In a robot's wrist, a slim shaft carries the drive of the last axis through a hollow spindle to a mitre gear. Distances are along the axis, back from the mitre gears' common apex.

- The gear's hub lies at 17 to 32.5, with a 0.5 shim behind it. Its bore has a 15 mm involute spline, module 0.5, 28 teeth, and a plain 15 mm pilot at the back. An M6 end screw holds it.
- Bearings in the spindle: 15 × 28 × 7 at 33 to 40, and 20 × 27 × 4 at 166 to 170.
- The spindle's bore is 22 mm from 42 to 164, and 27 from 166 to 202.
- A drive shaft with a 17 mm spline, module 0.5, 32 teeth, 24 long, plugs in from behind and ends at 175.5. It must pull out freely.
- Peak torque 24.6 N m, 2,090 rpm.
- 3,000 a year.

Socket, journals and gear seat share one axis, so the stub is a single turned piece of 42CrMo4, 182.5 mm long, with both journals ground.

The rear end is 26 mm across, which clears the spindle by 0.5 all round and leaves room for the 17 mm splined socket. A 3 mm relief at the socket's floor takes the broach's chips. Between the bearings the shaft is 19 mm, 1.5 clear of the spindle, and that step is also the front bearing's shoulder.

The nose has 7 mm of spline, cut by a hob that runs out in a neck of 12.6 mm. With the M6 thread inside it, this neck is the weakest section: 24.6 N m gives 66 MPa in shear. Behind it a short plain land centres the gear. The nose ends 0.5 mm inside the hub, so the end screw clamps the gear and not the shaft.

The part in CadQuery (millimetres):

```python
"""J6 stub. The mitre gears' apex is at z = 0, and the brief's distances back from it run toward -z."""

import math
import cadquery as cq

LEAD = 0.5  # lead-in chamfer
SLIDE = 0.04
PRESS = 0.01
TAP, PITCH, TAP_DRILL = 6, 1, 5
DRILL_POINT, JIG_POINT = 140, 118  # on the mills, and on the drill press
SPLINE_M = 0.5
SPLINE_PLAY = 0.02
HOB_ROOM = 6.5
BROACH_ROOM = 3


def spline_teeth(d):
    return round(d / SPLINE_M) - 2


def spline_bore(d):
    return d - 4 * SPLINE_M


def spline_neck(d, low):
    """The groove behind a shaft's spline, a little under its root, that the hob runs out in."""
    return d - 4.8 * SPLINE_M, low, low + HOB_ROOM


def spline_relief(d, low):
    """The chip room at the floor of a splined socket."""
    return d + SPLINE_M, low, low + BROACH_ROOM


MITRE_SPLINE = (15, -24.5, -17.5)
SMALL_NECK = spline_neck(15, MITRE_SPLINE[1] - HOB_ROOM)
SMALL_NOSE = (15 - SLIDE, MITRE_SPLINE[2])
J6_SOCKET = (17, -200, -175)
J6_RELIEF = spline_relief(17, J6_SOCKET[2] - BROACH_ROOM)
J6_STUB = [(26, -171), (22.5, -170), (20 + PRESS, -165), (19, -40), (15 - PRESS, -33), SMALL_NOSE]


def spun(points):
    """A solid of revolution about z, from (radius, height)."""
    return cq.Workplane("XZ").polyline(points).close().revolve(360, (0, 0, 0), (0, 1, 0))


def contour(start, steps):
    """The (radius, z) line of a row of diameters, with a lead-in on each outer corner."""
    points, low = [], start
    for k, (d, high) in enumerate(steps):
        r = d / 2
        before, after = (not 0 <= j < len(steps) or d - steps[j][0] > 3 * LEAD for j in (k - 1, k + 1))
        points += [(r - LEAD, low), (r, low + LEAD)] if before else [(r, low)]
        points += [(r, high - LEAD), (r - LEAD, high)] if after else [(r, high)]
        low = high
    return points


def half_tooth(module, teeth, r, backlash):
    """Half the angle of a 20 degree involute tooth at radius r."""
    pitch, pressure = module * teeth / 2, math.radians(20)
    roll = math.acos(min(pitch * math.cos(pressure) / r, 1))
    return (math.pi * module / 2 - backlash) / (2 * pitch) + math.tan(pressure) - pressure - math.tan(roll) + roll


def spline_flanks(d, play, rises=(-1.25, 0, 1.2)):
    """The points of each flank, in turn round a spline that has a tooth on +x; rises: in modules above the pitch circle."""
    teeth = spline_teeth(d)
    radii = [SPLINE_M * (teeth / 2 + rise) for rise in rises]
    flanks = []
    for k in range(teeth):
        for side in (-1, 1):
            flank = []
            for r in radii[::-side]:
                a = 2 * math.pi * k / teeth + side * half_tooth(SPLINE_M, teeth, r, -play)
                flank.append((r * math.cos(a), r * math.sin(a)))
            flanks.append(flank)
    return flanks


def spline_section(workplane, d, play):
    """Draws the spline's closed outline on a workplane."""
    first, *others = spline_flanks(d, play)
    sketch = workplane.moveTo(*first[0]).threePointArc(first[1], first[2])
    for start, middle, end in others:
        sketch = sketch.lineTo(*start).threePointArc(middle, end)
    return sketch.close()


def spline_gaps(d, low, high):
    """What the hob takes off a shaft."""
    blank = cq.Workplane("XY", origin=(0, 0, low - LEAD)).circle(d / 2 + 1)
    return spline_section(blank, d, 0).extrude(high - low + 2 * LEAD)


def hub_spline(d, low, high):
    """What the broach takes out of a hub."""
    return spline_section(cq.Workplane("XY", origin=(0, 0, low)), d, SPLINE_PLAY).extrude(high - low)


start, end = J6_SOCKET[1], SMALL_NOSE[1]
shape = spun(contour(start, J6_STUB) + [(0, end), (0, start)])

d, low, high = SMALL_NECK
neck = cq.Workplane("XY", origin=(0, 0, low)).circle(d / 2 + 4).circle(d / 2).extrude(high - low)

d, low, high = J6_RELIEF
relief = cq.Workplane("XY", origin=(0, 0, low)).circle(d / 2).extrude(high - low)

# The socket's reamed bore
r = spline_bore(J6_SOCKET[0]) / 2
floor = J6_SOCKET[2] + 1
point = r / math.tan(math.radians(JIG_POINT / 2))
bore = spun([(0, start - 1), (r, start - 1), (r, floor), (0, floor + point)])

# The tapped hole in the nose
r, thread = TAP_DRILL / 2, 14
floor = end - thread - 2 * PITCH
point = r / math.tan(math.radians(DRILL_POINT / 2))
tapped = spun([
    (0, floor - point),
    (r, floor),
    (r, end - thread),
    (TAP / 2, end - thread),
    (TAP / 2, end + 1),
    (0, end + 1),
])

result = (
    shape.cut(neck)
    .cut(relief)
    .cut(bore)
    .cut(tapped)
    .cut(spline_gaps(*MITRE_SPLINE))
    .cut(hub_spline(*J6_SOCKET))
)
```
